The foot of an intake's front link must be free to rise when a ball lifts the intake, and come back to a firm stop when the ball has gone. A fixed pivot pin and a stop pin 42 mm straight below it, both 9.9 mm in diameter with journals 6.3 mm long, stand out from the robot's side; from the pivot, the link's foot rests 131.3 mm ahead and 39.9 mm down, is held by an M6 screw, and swings up through 45°. The falling intake can strike with 600 N at the foot, and two pieces are made each year.

One flat lever can do both jobs if it carries its own stops. I cut it from 6 mm S235 plate, which runs on the 6.3 mm journals with 0.3 mm to spare. An arc-shaped slot, 10.4 mm wide at 42 mm radius, rides over the stop pin, and its two ends limit the swing to 45°.

The foot is 137 mm from the pivot, so 600 N there becomes 600 × 137 / 42 = 1,960 N on the stop pin. The slot keeps at least 6 mm of steel round it. At the pivot the lever is 26 mm deep with a 10 mm hole, and 82 N m gives about 130 MPa, against a yield of 235.

Steel also lets the foot's M6 thread be cut straight into the plate. The pivot hole is reamed after the laser.

The model, in FreeCAD:

```python
"""Rocker. Carries a front link's foot; drawn about its pivot, with x ahead and y up. The intake's weight holds the end of its slot on the stop pin."""

import math
import FreeCAD as App
import Part
from FreeCAD import Vector


def polar(radius, angle, about=(0, 0)):
    return about[0] + radius * math.cos(math.radians(angle)), about[1] + radius * math.sin(math.radians(angle))


def bearing_to(a, b):
    return math.degrees(math.atan2(b[1] - a[1], b[0] - a[0]))


PLATE = 6
FRONT_TOP, FRONT_L, FRONT_ANGLE = (70, 448), 372, 121.3
FRONT_FOOT = polar(-FRONT_L, FRONT_ANGLE, FRONT_TOP)
ROCKER_PIVOT = (132, 170)
ROCKER_STOP_R = 42
ROCKER_SLOT_W = 10.4
FLOAT = 45
SLEEVE_D = 10
SLEEVE_JOURNAL = 9.9


def arc(*points):
    return Part.Arc(*[Vector(*p, 0) for p in points]).toShape()


def plate(edges):
    return Part.Face(Part.Wire(edges)).extrude(Vector(0, 0, PLATE))


def lobes(*circles):
    """The outline round circles (x, y, radius), given counter-clockwise."""
    normals = [
        bearing_to(a, b) - math.degrees(math.acos((a[2] - b[2]) / math.dist(a[:2], b[:2]))) for a, b in zip(circles, circles[1:] + circles[:1])
    ]
    edges = []
    for k, circle in enumerate(circles):
        sweep, following = (normals[k] - normals[k - 1]) % 360, circles[(k + 1) % len(circles)]
        edges.append(arc(*[polar(circle[2], normals[k] - sweep * f, circle) for f in (1, 0.5, 0)]))
        start, end = polar(circle[2], normals[k], circle), polar(following[2], normals[k], following)
        edges.append(Part.LineSegment(Vector(*start, 0), Vector(*end, 0)).toShape())
    return plate(edges)


def slot_arc(radius, angles, width):
    """A round-ended slot along an arc about the origin, through three rising angles."""
    first, middle, last = angles
    inner, outer = radius - width / 2, radius + width / 2
    return plate([
        arc(polar(outer, first), polar(outer, middle), polar(outer, last)),
        arc(polar(outer, last), polar(width / 2, last + 90, polar(radius, last)), polar(inner, last)),
        arc(polar(inner, last), polar(inner, middle), polar(inner, first)),
        arc(polar(inner, first), polar(width / 2, first - 90, polar(radius, first)), polar(outer, first)),
    ])


def hole(diameter, point):
    return Part.makeCylinder(diameter / 2, PLATE + 2, Vector(*point, -1))


def local(origin, *points):
    return [(p[0] - origin[0], p[1] - origin[1], *p[2:]) for p in points]


foot, radius = local(ROCKER_PIVOT, FRONT_FOOT)[0], ROCKER_STOP_R
play = math.degrees((ROCKER_SLOT_W - SLEEVE_JOURNAL) / 2 / radius)
slot_angles = [-90 - angle for angle in (FLOAT - play, FLOAT / 2, play)]
slot = [polar(radius, angle) for angle in slot_angles]

rocker = lobes((0, 0, 13), (*foot, 10))
rocker = rocker.fuse(lobes((0, 0, 12), *[(*point, 12) for point in slot])).removeSplitter()
rocker = rocker.cut(slot_arc(radius, slot_angles, ROCKER_SLOT_W))
rocker = rocker.cut(hole(SLEEVE_D, (0, 0)))
rocker = rocker.cut(hole(6, foot))  # tapped M6

result = rocker
Part.show(result)
```
